The cover closes the inboard side of a quadcopter's motor, hides its leads and keeps the 13 g motor from working up out of its seat; allow 7 N upward if the craft lands on its back. With x outward from the rotor's axis and heights from the arm's centre line, the motor is 12 × 10 mm at x = −17.25 mm. Its end boss tops out at +20.2 mm, and two tags, 3.2 mm either side, reach +21.3 mm. A holder 12.6 mm wide surrounds it up to +10 mm. Below it, a gear guard reaches in to x = −22.75 mm, between −15 and −6 mm. Inboard, a 6.4 mm square socket runs to x = −45 mm, where the bare 4 mm arm begins. Two 1 mm leads climb from the arm to the tags. A boss for a 1.4 mm screw faces down at x = −31 mm, −8.4 mm. The propeller sweeps past at +24.3 mm. The piece is fitted along the arm from its inner end, 240,000 times a year.

Because it arrives along the arm, I let it be drawn from the mould along the arm too: a faceted ABS hood with 1 mm walls that widens outward, so one core forms the inside.

Its narrow end has a 4.3 mm square opening that just passes the arm. From there it grows round the socket and climbs behind the motor, with room for the leads. The top is at +23 mm, 1.3 mm under the blades.

A rib under the roof comes down to 0.05 mm above the motor's end boss, between the tags. If the motor pushes up, the cover's floor bears against the screw boss. The push comes 12 mm outboard of the boss's edge, so the cover also tips until its narrow end rests on the arm, 23 mm inboard of that edge: 7 × 12 / 23 = 3.7 N there, and 10.7 N on the boss. The screw feels only what it takes to tip the cover through the 0.15 mm of play at the arm.

The outboard side is cut away round the holder, which is wider than the hood, and higher up it leaves a window where the can sheds heat. The screw passes through a slot that is open toward that side, so the core forms it without a slide.

The part in build123d (millimetres):

```python
"""Motor cover. x is outward from the rotor's axis; the arm's centre line is at z = 66."""

import math
from build123d import *

ROTOR_R = 180                                   # centre to each rotor shaft
SCREW_CLEAR = 1.6
POD_SCREW_R = 149
MOTOR_L = 25
MOTOR_Z = 60.5
MOTOR_BOSS_H = 0.7
MOTOR_TOP = MOTOR_Z + MOTOR_L
HOLDER_TOP = 76
COVER_EDGE, COVER_SEAM, COVER_WINDOW_X, COVER_LIP = 0.8, -23, -18, 85.8
COVER = ((-52, 3.2, 62.6, 69.4), (-42.5, 5.2, 56.9, 74.4), (-34, 5.7, 56.6, 75.4), (-26.8, 6.1, 56.5, 88.8), (-13, 6.3, 56.35, 89))
COVER_ROOM = ((-52, 2.15, 63.85, 68.15), (-42.2, 4.2, 57.95, 73.35), (-33.4, 4.7, 57.6, 74.4), (-26.2, 5.1, 57.5, 87.8), (-12, 5.3, 57.35, 88))


def tan(degrees):
    return math.tan(math.radians(degrees))


def face_of(points, plane=Plane.XY):
    """A polygon on a plane."""
    return Face(Wire.make_polygon([plane.from_local_coords(tuple(p)) for p in points]))


def pin(d, z0, z1, at=(0, 0), draft=0):
    """An upright pin, d across at z0, that narrows toward z1."""
    base, h = Plane((*at, z0), z_dir=(0, 0, math.copysign(1, z1 - z0))), abs(z1 - z0)
    return Solid.make_cone(d / 2, d / 2 - h * tan(draft), h, base) if draft else Solid.make_cylinder(d / 2, h, base)


def cover_body(rows, edge):
    """The cover's faceted outside, or the room in it."""
    sections = []
    for x, half, bottom, top in rows:
        corners = [(half - edge, bottom), (half, bottom + edge), (half, top - edge), (half - edge, top)]
        sections.append(face_of([*corners, *((-y, z) for y, z in corners[::-1])], Plane.YZ.offset(x)).outer_wire())
    return Solid.make_loft(sections, ruled=True)


def cover_cuts():
    """What the cover leaves open: the outboard side round the holder, with the motor's window, and the slot for its screw."""
    end = COVER[-1][0]
    window = face_of([(COVER_SEAM, 50), (0, 50), (0, COVER_LIP + 1), (end, COVER_LIP + 1), (COVER_WINDOW_X, COVER_LIP), (COVER_WINDOW_X, HOLDER_TOP + 0.5), (COVER_SEAM, HOLDER_TOP + 0.3)], Plane.XZ.offset(-10))
    screw_x, half = POD_SCREW_R - ROTOR_R, SCREW_CLEAR / 2
    slot = Solid.extrude(face_of([(screw_x, -half), (COVER_SEAM, -half - 0.1), (COVER_SEAM, half + 0.1), (screw_x, half)], Plane.XY.offset(55)), (0, 0, 3.5))
    return Solid.extrude(window, (0, -20, 0)), slot.fuse(pin(SCREW_CLEAR, 55, 58.5, (screw_x, 0)))


end, roof = COVER[-1][0], COVER[-2]
with BuildPart() as cover:
    add(cover_body(COVER, COVER_EDGE))
    add(cover_body(COVER_ROOM, COVER_EDGE / 4), mode=Mode.SUBTRACT)
    # A rib under the roof holds the motor down
    rib = lambda x, half, low: face_of([(-half, low), (half, low), (half, roof[3] - 0.5), (-half, roof[3] - 0.5)], Plane.YZ.offset(x)).outer_wire()
    seated = MOTOR_TOP + MOTOR_BOSS_H + 0.02
    add(Solid.make_loft([rib(roof[0] + 0.1, 0.6, seated - 0.07), rib(end, 0.45, seated + 0.08)], ruled=True))
    add(cover_cuts(), mode=Mode.SUBTRACT)

result = cover.part
```
